Datum: ground level midway between the wheels; x forward, y left, z up, mm.
- Bottom of a wheeled robot's body. It ties both axle ends together and carries a 0.95 kg battery and two boards.
- Standing on it at z 55.5, all 2.5 thick: cross walls centred on x ±94.25 (14 wide tabs at y ±70); pivot plates at x ±110.75 and ±165.25 (14 wide tabs at y ±30); a brace on the centreline between each pair of plates.
- The end hoops' feet land at z 55.5, from x ±168 outward.
- Side panels: inner faces at y ±119, M4 screws at x ±100, z 66.
- Four motors, 42 in diameter, lie along y at x ±138. Their axes drop to z 71, their inner ends to 3 from the centreline.
- Battery bracket: M4 at x ±74, y ±26. Boards: M3 at x ±77.5, y ±45.5 and ±106.5.
- Wet grit from below. 300 a year.

The motors settle the shape. At their lowest they reach z 50, below the floor's own underside at 53, so the floor can't run unbroken under them. I make a pan 213 mm long between the wheels, and a narrower tongue, 108 mm wide, that runs on to x ±178 under the end hoops. Slots 39 mm wide let the motors dip through; a motor is only 28 mm wide where it meets the floor's top.

That leaves a 4 mm rib on the centreline. It would be weak alone, but the brace standing on it bridges the gap.

The sheet is 2.5 mm S235, laser-cut, with two flanges bent up at a 2 mm inside radius. They stand 19.5 mm high, stiffen the pan and hold pressed nuts for the side panels' screws. Slots for the walls' tabs are 0.3 mm larger than the tabs, so the floor locates its neighbours for welding. Bare S235 would rust in the wet grit, so the frame is painted once it is welded.

The part in CadQuery (millimetres):

```python
"""Floor."""

import cadquery as cq

BODY_Y = 121
BELLY_Z = 53
PANEL_T = 2
INNER_Y = BODY_Y - PANEL_T
FLOOR_SCREW = (100, 66)  # behind the tyres
AXLE_X = 138
FRAME_T, FRAME_R, TAB_W, TAB_PLAY = 2.5, 2, 14, 0.3
CLINCH_HOLE = 5.4
CLINCH_EDGE = 6.5
TONGUE_X, TONGUE_Y, MOTOR_SLOT_W, MOTOR_SLOT_Y = 178, 54, 39, 2
WINDOW_R = 6
BULKHEAD_X = 93
BULKHEAD_TAB_Y = 70
LUG_GAP = 52
LUG_TAB_Y = 30
STUD_X = 74
STUD_Y = 26
STANDOFF_D = 4.2
BOARD_EDGE = 4.5
LONG_BOARD = (164, 70)
LONG_BOARD_Y = 76
SIDES = (1, -1)


def board_holes(size):
    return [(sx * (size[0] / 2 - BOARD_EDGE), sy * (size[1] / 2 - BOARD_EDGE)) for sx in SIDES for sy in SIDES]


def channel(length, half_width, web, edge, thickness, radius):
    """A U along x, by its outside: the web lies at one height, the flanges' edges at another."""
    outside = (
        cq.Workplane("XY", origin=(0, 0, web))
        .rect(length, 2 * half_width)
        .extrude(edge - web)
        .edges("|X and <Z")
        .fillet(radius + thickness)
    )
    inside = (
        cq.Workplane("XY", origin=(0, 0, web + thickness))
        .rect(length, 2 * (half_width - thickness))
        .extrude(edge - web)
        .edges("|X and <Z")
        .fillet(radius)
    )
    return outside.cut(inside)


pan_x = FLOOR_SCREW[0] + CLINCH_EDGE
belly = cq.Workplane("XY", origin=(0, 0, BELLY_Z))

pan = channel(2 * pan_x, INNER_Y, BELLY_Z, FLOOR_SCREW[1] + CLINCH_EDGE, FRAME_T, FRAME_R)

tongue = belly.rect(2 * TONGUE_X, 2 * TONGUE_Y).extrude(FRAME_T).edges("|Z").fillet(WINDOW_R)
motor_slots = (
    belly.rarray(2 * AXLE_X, 2 * TONGUE_Y, 2, 2)
    .rect(MOTOR_SLOT_W, 2 * (TONGUE_Y - MOTOR_SLOT_Y))
    .extrude(FRAME_T)
    .edges("|Z")
    .fillet(WINDOW_R)
)  # the motors dip through here

lug_tabs = [
    (end * AXLE_X + sx * (LUG_GAP + FRAME_T) / 2, sy * LUG_TAB_Y) for end in SIDES for sx in SIDES for sy in SIDES
]
standoffs = [(x, side * LONG_BOARD_Y + y) for side in SIDES for x, y in board_holes(LONG_BOARD)]

floor = (
    pan.union(tongue.cut(motor_slots))
    .copyWorkplane(belly)
    .rarray(2 * BULKHEAD_X + FRAME_T, 2 * BULKHEAD_TAB_Y, 2, 2)
    .rect(FRAME_T + TAB_PLAY, TAB_W + TAB_PLAY)
    .cutBlind(FRAME_T)
    .copyWorkplane(belly)
    .pushPoints(lug_tabs)
    .rect(FRAME_T + TAB_PLAY, TAB_W + TAB_PLAY)
    .cutBlind(FRAME_T)
    .copyWorkplane(belly)
    .pushPoints(standoffs)
    .circle(STANDOFF_D / 2)
    .cutBlind(FRAME_T)
    .copyWorkplane(belly)
    .rarray(2 * STUD_X, 2 * STUD_Y, 2, 2)
    .circle(2)  # M4 clinch studs
    .cutBlind(FRAME_T)
)

side_screws = (
    cq.Workplane("XZ")
    .pushPoints([(side * FLOOR_SCREW[0], FLOOR_SCREW[1]) for side in SIDES])
    .circle(CLINCH_HOLE / 2)
    .extrude(BODY_Y, both=True)
)

result = floor.cut(side_screws)
```
